On our wafer dicing saw the alignment microscope reaches through a wall into the wet chamber, inside a sheet-metal sleeve and hood. Both are still open underneath, and the sleeve also at the back, so mist could get through to the drives. Design what closes them.

Measure from the sleeve's lower rear edge and from the inner face of its side next to the spindle. The sleeve is 92.5 mm wide inside and 187 mm long, with its roof 207.5 mm up; the bend between that side and the roof has a 1.5 mm inside radius. The hood, 97 mm wide inside, carries on forward to the microscope, whose rear face is at 288 mm.

The microscope's arm runs in from behind against that side, 45 mm wide and from 20 to 80 mm up. Its leads lie above it; the largest plug is 14 mm across.

All this travels with the spindle, and the wall's opening comes within 3 mm of the sleeve's underside. There is no load beyond the part's own weight. Quantity: 120 a year.

Floor and back are one strip of 1.5 mm stainless sheet, laser-cut and bent once, so there is no seam at the lower rear corner. The strip is 92.5 mm wide and is welded between the sleeve's sides; 304 suits the mist and the welding.

The floor is 287 mm long. It runs on past the sleeve into the hood, where slits of up to 3 mm stay open beside it, and stops 1 mm short of the microscope. It lies level with the sleeve's lower edge, which keeps the 3 mm to the wall's opening.

The back is 206 mm high and ends 1.5 mm under the roof, because its square corner would otherwise foul the radius of the sleeve's bend.

A notch of 45.5 x 61 mm lets the arm through with 0.5 mm of clearance. It is open toward the spindle, where the arm lies against the sleeve. Above it, a 20 mm hole passes the 14 mm plug and takes a grommet. That leaves 9.5 mm of sheet between hole and notch.

The model, in CadQuery:

```python
"""Sleeve floor. Shuts sleeve and hood underneath and at the back, so that they lead no mist to the drives.

Drawn from the middle of the saw's blade, with y forward and z up: the sleeve's lower rear edge lies at y -312, z 20,
and the inner face of its side next to the spindle at x -85.
"""

import cadquery as cq

SHEET = 1.5
SMALL_WAY = 20

SCOPE_X, SCOPE_ARM_X, SCOPE_ARM_Z, SCOPE_BACK = -110, (-130, -85), (40, 100), -24
HOOD_X = (-182, -82)
HOOD_Y = (-150, 32)
HOOD_Z = (20, 232)
SLEEVE_X, SLEEVE_Y, SLEEVE_TOP = (HOOD_X[0] + 3, HOOD_X[1] - SHEET), (-312, HOOD_Y[0] + 25), HOOD_Z[1] - 3
SLEEVE_WAY = (SCOPE_X - 4, SCOPE_ARM_Z[1] + 20)  # for the leads of camera and lights

xs, back = (SLEEVE_X[0] + SHEET, SLEEVE_X[1] - SHEET), (SLEEVE_Y[0], SLEEVE_Y[0] + SHEET)

# Bent sheet, inside radius SHEET
sheet = (
    cq.Workplane("YZ", origin=(xs[0], 0, 0))
    .moveTo(back[0], SLEEVE_TOP - 2 * SHEET)
    .lineTo(back[0], HOOD_Z[0] + 2 * SHEET)
    .tangentArcPoint((2 * SHEET, -2 * SHEET))
    .lineTo(SCOPE_BACK - 1, HOOD_Z[0])
    .line(0, SHEET)
    .lineTo(back[1] + SHEET, HOOD_Z[0] + SHEET)
    .tangentArcPoint((-SHEET, SHEET))
    .lineTo(back[1], SLEEVE_TOP - 2 * SHEET)
    .close()
    .extrude(xs[1] - xs[0])
)

# Opening for the scope arm
arm_way = cq.Workplane(origin=(SCOPE_ARM_X[0] - 0.5, back[0], SCOPE_ARM_Z[0] - 0.5)).box(
    xs[1] - SCOPE_ARM_X[0] + 0.5,
    SHEET,
    SCOPE_ARM_Z[1] - SCOPE_ARM_Z[0] + 1,
    centered=False,
)

lead_way = (
    cq.Workplane("XZ", origin=(0, back[1], 0))
    .moveTo(*SLEEVE_WAY)
    .circle(SMALL_WAY / 2)
    .extrude(SHEET)
)

result = sheet.cut(arm_way).cut(lead_way)
```
